The navigation scanner of a delivery robot needs a level seat 73 mm above the floor plate. Measure everything from the scanner's vertical axis and the plate's top.

- Scanner: 75 mm across, 190 g, four M3 threads underneath on a 40 mm square.
- Plate: M4 threads 63 mm to each side, 18 mm ahead and 12 mm behind.
- A plastic collar round the scanner stands on four 6.2 mm legs at the seat's height, 66 mm apart across and 54 mm along. The legs have pilot holes for 2.9 mm tapping screws.
- A lamp board, 84 x 22 mm, lies 51 mm ahead, its underside 20 mm above the seat. Its two M3 holes are 44 mm apart; its plug hangs from the middle.

Casters sweep the space beyond 109 mm to each side. Loads are only the parts' weight and the jolts of sills. Yearly need: 3,000.

A hat section gives a flat seat on two walls and bends up from one blank. I make it of 3 mm 5052 aluminium, laser-cut, 68 mm long and 97 mm over the walls, so the 75 mm scanner sits inside the wall lines. The feet turn outward, where a driver reaches their screws from above. Their 5.2 mm holes give the M4 screws play for alignment.

The scanner and the collar are screwed from below, through 3.4 and 3.8 mm holes, before the bracket goes into the robot.

The lamp board lies ahead of the walls, so a flat tongue 62 mm wide runs forward to 59 mm from the axis. Two spacers screw straight into it: 3 mm of sheet gives six turns of M3 thread. A 28 mm wide notch splits the tongue's end and leaves room for the board's plug.

The model, in CadQuery:

```python
"""Lidar bracket, drawn where it stands in the robot: z = 0 is the ground, the plate's top is at z = 41, the scanner's axis at x = 0, y = -182, and ahead is -y."""

import cadquery as cq

SIDES = (1, -1)
CLEAR = {3: 3.4, 4: 4.5, 5: 5.5, 6: 6.6}  # ISO 273 medium
PLATE_Z = 38
PLATE_T = 3
PLATE_TOP = PLATE_Z + PLATE_T
LIDAR_FEET = [(s * 63, y) for s in SIDES for y in (-200, -170)]
LAMP_HOLES = 44
LIDAR_Y = -182
LIDAR_Z = 114
LIDAR_HOLES = 40
STATUS_Y = -233
COLLAR_LEGS = (66, 54)


def both_sides(half):
    return [*half, *((-x, z) for x, z in reversed(half))]


def bends(body, levels):
    """The edges along y at these heights, without those at the ends of the feet."""
    return body.edges("|Y").filter(
        lambda e: abs(e.Center().x) < toe and round(e.Center().z) in levels
    )


toe = LIDAR_FEET[0][0]
inside, outside = toe - 16 - PLATE_T / 2, toe - 16 + PLATE_T / 2

# Sheet folded into a hat, with its feet on the plate
bracket = (
    cq.Workplane("XZ", origin=(0, LIDAR_Y, 0))
    .polyline(both_sides([
        (inside, LIDAR_Z - PLATE_T),
        (inside, PLATE_TOP),
        (toe + 8, PLATE_TOP),
        (toe + 8, PLATE_TOP + PLATE_T),
        (outside, PLATE_TOP + PLATE_T),
        (outside, LIDAR_Z),
    ]))
    .close()
    .extrude(34, both=True)
)
bracket = bends(bracket, (PLATE_TOP, LIDAR_Z)).fillet(2 * PLATE_T)
bracket = bends(bracket, (PLATE_TOP + PLATE_T, LIDAR_Z - PLATE_T)).fillet(PLATE_T)

# Tongue for the status lamp
front = STATUS_Y - 8
tongue = (
    cq.Workplane("XY", origin=(0, (front + LIDAR_Y) / 2, LIDAR_Z - PLATE_T))
    .rect(62, LIDAR_Y - front)
    .extrude(PLATE_T)
    .edges("|Z and <Y")
    .fillet(5)
)
# for the lamp board's plug
notch = (
    cq.Workplane("XY", origin=(0, STATUS_Y - 4, LIDAR_Z - 4))
    .rect(28, 32)
    .extrude(5)
    .edges("|Z")
    .fillet(5)
)
bracket = bracket.union(tongue).cut(notch)

# Holes for the scanner and the collar's legs, then for the lamp and the feet
bracket = (
    bracket
    .copyWorkplane(cq.Workplane("XY", origin=(0, LIDAR_Y, LIDAR_Z)))
    .rarray(LIDAR_HOLES, LIDAR_HOLES, 2, 2)
    .hole(CLEAR[3])
    .rarray(*COLLAR_LEGS, 2, 2)
    .hole(3.8)
    .copyWorkplane(cq.Workplane("XY", origin=(0, 0, LIDAR_Z)))
    .pushPoints([(s * LAMP_HOLES / 2, STATUS_Y) for s in SIDES])
    .hole(3)
    .pushPoints(LIDAR_FEET)
    .hole(5.2)
)

result = bracket
```
